Sixty times a year we need the outer half of the elevator on a survey drone's left front wing, which swings ±20° on a fixed 2 mm wire. With x outward from the hinge's middle, y aft and z up, the wing's outline lies 13 mm above and 4 mm below the wire and runs to a trailing edge at y = 57; the upper skin ends at y = −3 with its inside at z = 13, the lower one at y = −6.5, and a rib stands at x = 325. A 3 mm thick hinge tab is centred on x = 0, reaching y = 3.4; two bushes, 4 mm across and 4 long, run on the wire, a 2 mm thick pushrod pulls up to 250 N on a 2 mm pin, 10 long and centred at x = 15.3, z = 9.5, and a 4 mm rod at y = 16, z = 3 joins the inner half. Sun can warm it to 50 °C.

A hollow wedge with a horn inside its nose would need several glued pieces if formed or moulded. Printed in nylon powder it is one.

The nose is an arc of 12.8 mm radius about the wire, so it keeps about 0.6 mm from the upper skin's edge from 20° up to 11° down. Further down the arc's end passes that edge, and the gap opens to about 2 mm at 20°. Walls are 0.9 mm round two hollow bays with a 3 mm rib between them.

The first 24 mm stay solid for the pushrod. A 2.6 mm slot takes its eye, and the pin bears on 3.7 mm of nylon on each side: 250 / (2 × 3.7 × 2) = 17 MPa.

The joiner's 4.1 mm hole runs right through both bays and also lets the powder out. Bush seats are drilled at both ends, and the nose is cut away round the hinge tab.

The part ends 1.5 mm short of the rib, because 323 mm of nylon grows about 1 mm from 20 to 50 °C.

CAD program (CadQuery, mm):

```python
"""Left outer elevator."""

import math
import cadquery as cq

BOND = 0.1
HINGE_D = 2
SURFACE_RANGE = 20
SURFACE_GAP, SURFACE_WALL = 1.5, 0.9  # each end grows by 1.1 at 50 C
HORN = 9.5
PUSHROD_U = 15.3
BUSH_D, BUSH_L, TAB_GAP = 4, 4, 2
dowel_d, dowel_y = 4, 16  # diameter, behind the hinge

# The wing's skin from the hinge line: x outward along it, y aft
top, bottom = 13.15544, -3.99268
tail, tail_top, tail_bottom = 56.8, -0.2, -1.8
end = 325 - SURFACE_GAP


def polar(r, degrees):
    return r * math.cos(math.radians(degrees)), r * math.sin(math.radians(degrees))


def rod(d, start, end, y=0, z=0):
    return cq.Workplane("YZ", origin=(start, y, z)).circle(d / 2).extrude(end - start)


def slab(x, y, z):
    return cq.Workplane(origin=(x[0], y[0], z[0])).box(x[1] - x[0], y[1] - y[0], z[1] - z[0], centered=False)


# The control surface across its hinge. Its nose is an arc about the hinge, which runs under the upper skin.
slope = math.degrees(math.atan2(top - tail_top, tail))
r, low = top * math.cos(math.radians(slope)), -bottom
crest, brow = polar(r, 90 - slope), polar(r, 94 + SURFACE_RANGE)
half = (
    cq.Workplane("YZ", origin=(BOND / 2, 0, 0))
    .moveTo(0, bottom)
    .lineTo(tail, tail_bottom)
    .lineTo(tail, tail_top)
    .lineTo(*crest)
    .threePointArc((0, r), brow)
    .lineTo(-low, 0)
    .threePointArc(polar(low, 225), (0, bottom))
    .close()
    .extrude(end - BOND / 2)
)

w, share = SURFACE_WALL, 1 - 8 / tail
hollow = [
    (0, bottom + w),
    (tail * share, bottom + (tail_bottom - bottom) * share + w),
    (tail * share, top + (tail_top - top) * share - w),
    (crest[0], crest[1] - w),
    (brow[0] + 1.2, brow[1] - 0.7),
    (w - low, -0.4),
]
for a, b in ((24, end / 2 - 1.5), (end / 2 + 1.5, end - BUSH_L - 2)):
    half = half.cut(cq.Workplane("YZ", origin=(a, 0, 0)).polyline(hollow).close().extrude(b - a))

half = (
    half.cut(rod(HINGE_D + 0.3, -1, end + 1))
    .cut(rod(dowel_d + BOND, -1, end + 1, dowel_y, 3))  # takes the dowel, and lets the powder out
    .cut(slab((-TAB_GAP, TAB_GAP), (-20, 5.5), (-10, 30)))  # round the middle hinge
    # the seats at both ends; the bushes are bonded in on the hinge wire
    .cut(rod(BUSH_D + BOND / 2, TAB_GAP - 1, TAB_GAP + BUSH_L))
    .cut(rod(BUSH_D + BOND / 2, end - BUSH_L, end + 1))
    .cut(slab((PUSHROD_U - 1.3, PUSHROD_U + 1.3), (-20, 4), (2.5, 30)))
    .cut(rod(2.05, 0, PUSHROD_U + 5, 0, HORN))  # the horn pin is bonded in
)

result = half
```
